- Closes the idler end of a linear module, so that no finger reaches the belt and pulley. 1,500 a year.
- Datum: frame end face x 0, centre line y 0, pulley axis z 0.
- Frame: 145 mm wide, z −33 to +32. The cover should look like its continuation but stay off the machine base at z −33. Open grooves in the frame's sides: z −25.5 to −20.5, 4 mm deep, and z +27 to +30, 4.5 mm deep.
- Pulley and belt reach x 65.5 at full take-up.
- Two metal mounts: outer faces at y ±68, feet up to z ±29.5 as far as x 12, ends at x 68. Each end has an M4 thread at y ±46, z +8.5.
- The module may be no longer than x 80 here.
- Knocks only; 5 to 50 °C. Comes off to tension the belt.

A deep box with thin walls, made 1,500 times a year, is a moulding. ABS takes knocks and gives a clean surface. It is 145 x 64 mm at the mouth, so it lines up with the frame and stays 1 mm off the base, and 72 mm deep.

The walls are 2 mm thick at the mouth. The outside has 0.5 degrees of draft and the core 1 degree, and the mounts' feet still fit inside.

Countersunk M4 heads need 2.2 mm of depth, more than the wall has. Two pads thicken the end to 4 mm there, and they rest on the mounts, so tightening doesn't bend the wall. Four tabs, 8 mm long, reach into the frame's side grooves and place the mouth. They are 0.8 mm lower than the grooves.

The sprue enters in the middle of the end wall, so the plastic fills all sides evenly. A recess 0.4 mm deep runs round it.

The part in build123d (millimetres):

```python
"""Idler cover. Mouth on z = 0; x lies across the frame and y points up."""

from build123d import *

def both(*offsets):
    return sorted(side * offset for offset in offsets for side in (-1, 1))


def grid(xs, ys):
    return [(x, y) for x in xs for y in ys]


CLEAR = {4: 4.5, 5: 5.5, 6: 6.6, 8: 9}
FLAT_HEAD = {4: (8.96, 2.5), 5: (11.2, 3)}
CORNER = 0.5  # least radius on the core's long edges
WIDTH = 145
SIDE_GROOVES = [(7.5, 12.5, 4), (60, 63, 4.5)]  # from, to, depth: for base clamps and for the sensor duct
AXIS_Z = 33
END_H = 64
COVER_L, COVER_R, COVER_END_R = 72, 2, 3.5
COVER_DRAFT = 0.5
COVER_WALL, CORE_DRAFT, COVER_PAD_D, COVER_PAD = 2, 1, 12, 2
COVER_SCREW_Y = 46
COVER_SCREW_DZ = 8.5
COVER_SCREWS = grid(both(COVER_SCREW_Y), [COVER_SCREW_DZ])
TAB_L, TAB_PLAY = 8, 0.8
GATE_D, GATE_RECESS_D, GATE_RECESS = 4, 7, 0.4
MOUNT_L = COVER_L - COVER_WALL - COVER_PAD
BASE = (Align.CENTER, Align.CENTER, Align.MIN)


def hood(inset, draft):
    """The cover's drafted and rounded block, so far under its outer skin."""
    with BuildPart() as block:
        with BuildSketch():
            Rectangle(WIDTH - 2 * inset, END_H - 2 * inset)
        extrude(amount=COVER_L - inset, taper=draft)
        fillet(block.edges().group_by(Axis.Z)[-1], COVER_END_R - inset)
        fillet(block.edges().filter_by_position(Axis.Z, 1, COVER_L / 2), max(COVER_R - inset, CORNER))
    return block.part


with BuildPart() as cover:
    add(hood(0, COVER_DRAFT))
    add(hood(COVER_WALL, CORE_DRAFT), mode=Mode.SUBTRACT)
    with Locations((0, 0, MOUNT_L)), Locations(*COVER_SCREWS):
        Cone(COVER_PAD_D / 2 - COVER_PAD, COVER_PAD_D / 2, COVER_PAD, align=BASE)
    with BuildSketch():  # tabs that locate it in the frame's grooves
        for low, high, _ in SIDE_GROOVES:
            with Locations(*grid(both((WIDTH - COVER_WALL) / 2), [(low + high) / 2 - AXIS_Z])):
                Rectangle(COVER_WALL, high - low - TAB_PLAY)
    extrude(amount=-TAB_L, taper=CORE_DRAFT)
    with Locations((0, 0, COVER_L)), Locations(*COVER_SCREWS):
        CounterSinkHole(CLEAR[4] / 2, FLAT_HEAD[4][0] / 2, counter_sink_angle=90)
    with BuildSketch(Plane.XY.offset(COVER_L)):
        Circle(GATE_RECESS_D / 2)
        Circle(GATE_D / 2, mode=Mode.SUBTRACT)
    extrude(amount=-GATE_RECESS, mode=Mode.SUBTRACT)

result = cover.part
```
